A crib's sliding top bar rests at each end on a carrier that runs on a fixed upright 9 mm rod. Design the carrier. Datum: the bar's front face at mid-height, in line with the rod, whose axis is 10 mm behind. The bar is 20 mm thick. Its slot, front to back, is 20.9 mm wide and 11.5 mm high, with its top 2.5 mm above datum at rest; a 16 x 10 mm rod slot crosses it. The bar must lift 3.5 mm on the carrier. In front sits a captive 19 mm button with a 21.4 mm brim, 4.5 to 10.5 mm out; it moves in 2.5 mm against a 15 mm spring. Its 5.5 x 2.2 mm lug, 4.1 mm up, must reach the wood. A steel catch, 14 x 1.5 mm, slides 1.5 mm below datum, to 18 mm behind, on a 5 mm spring. Load: 250 N down. 6,000 a year.

The carrier slides on steel and has many small features, so I mould it in PA6. A shank, 18 x 8 mm and 20 mm long, lies in the bar's slot: 11.5 less 8 leaves the 3.5 mm lift. The bar bears on about 100 mm² of its flat top, so 250 N makes 2.5 MPa. The rod runs in a 9.4 mm cross bore.

In front is a 26 mm cup with a 2 mm floor and walls. A hole in the floor lets the button's lug through to the wood. A hollow boss guides the catch's spring, and the catch has a 14.8 x 2.3 mm slot that stops 1 mm short of the shank's end. The cup is moulded with a straight wall. Once the button is in, the wall's edge is formed inward to a 1.5 mm rim with a 19.4 mm opening, which holds the brim without another part.

The part in CadQuery (millimetres):

```python
"""Latch housing. The origin is the brief's datum; z points out of the bar's front face and y points up."""

import math
import cadquery as cq

WOOD_T = 20
FIT = 0.2
ROD_D = 9
WALL = 2
CUP_D = 26
CUP_H = 12
BUTTON_D = 19
RIM_T = 1.5
SHANK_W, SHANK_H, SHANK_Y, SHANK_HOLE = 18, 8, -1.5, ROD_D + 2 * FIT
LUG_W, LUG_T, LUG_Y, LUG_PLAY = 5.5, 2.2, 4.1, 0.3  # the button's lug meets the wood until the bar is lifted
LIGHT_D = 5
LIGHT_Z, BOSS_D, BOSS_H = 0.5, 7.8, 8  # seat and guide of the catch's spring
CATCH_W = 14
CATCH_T = 1.5
WINDOW_W = LIGHT_D + 2 * FIT


def tapered_slot(width, height, y, z, depth, taper):
    """A slot going down from z, narrowing by the taper angle on each side."""
    inset = 2 * depth * math.tan(math.radians(taper))
    return (
        cq.Workplane("XY", origin=(0, y, z))
        .slot2D(width, height)
        .workplane(offset=-depth)
        .slot2D(width - inset, height - inset)
        .loft(ruled=True)
    )


def lug_hole():
    return tapered_slot(LUG_W + 2 * LUG_PLAY, LUG_T + 2 * LUG_PLAY, LUG_Y, WALL, WALL, 1)


def catch_slot():
    depth = WOOD_T + BOSS_H - 1
    inset = depth * math.tan(math.radians(0.5))
    width, height = CATCH_W + 4 * FIT, CATCH_T + 4 * FIT
    top = cq.Sketch().rect(width, height).vertices().fillet(0.4)
    bottom = cq.Sketch().rect(width - 2 * inset, height - 2 * inset).vertices().fillet(0.4 - inset)
    return (
        cq.Workplane("XY", origin=(0, SHANK_Y, BOSS_H))
        .placeSketch(top, bottom.moved(cq.Location(cq.Vector(0, 0, -depth))))
        .loft(ruled=True)
    )


def latch_cup():
    """The round cup with its rim."""
    rim_z = CUP_H - RIM_T
    return (
        cq.Workplane("XZ")
        .polyline(
            [
                (0, 0),
                (CUP_D / 2 - 0.2, 0),
                (CUP_D / 2, rim_z),
                (CUP_D / 2, CUP_H),
                (BUTTON_D / 2 + FIT, CUP_H),
                (BUTTON_D / 2 + FIT, rim_z),
                (CUP_D / 2 - WALL, rim_z),
                (CUP_D / 2 - WALL - 0.15, WALL),
                (0, WALL),
            ]
        )
        .close()
        .revolve(360, (0, 0, 0), (0, 1, 0))
        .faces(">Z")
        .edges(cq.selectors.RadiusNthSelector(-1))
        .fillet(1)
    )


shank = tapered_slot(SHANK_W, SHANK_H, SHANK_Y, 0, WOOD_T, 0.5)
boss = cq.Solid.makeCone(BOSS_D / 2, BOSS_D / 2 - 0.1, BOSS_H - WALL, pnt=cq.Vector(0, SHANK_Y, WALL))
window = cq.Solid.makeCone(
    WINDOW_W / 2 - 0.1, WINDOW_W / 2, BOSS_H - LIGHT_Z, pnt=cq.Vector(0, SHANK_Y, LIGHT_Z)
)
rod_hole = (
    cq.Workplane("XZ", origin=(0, 0, -WOOD_T / 2))
    .circle(SHANK_HOLE / 2)
    .extrude(CUP_D, both=True)
)

result = (
    latch_cup()
    .union(shank)
    .union(boss)
    .cut(window)
    .cut(catch_slot())
    .cut(lug_hole())
    .cut(rod_hole)
)
```
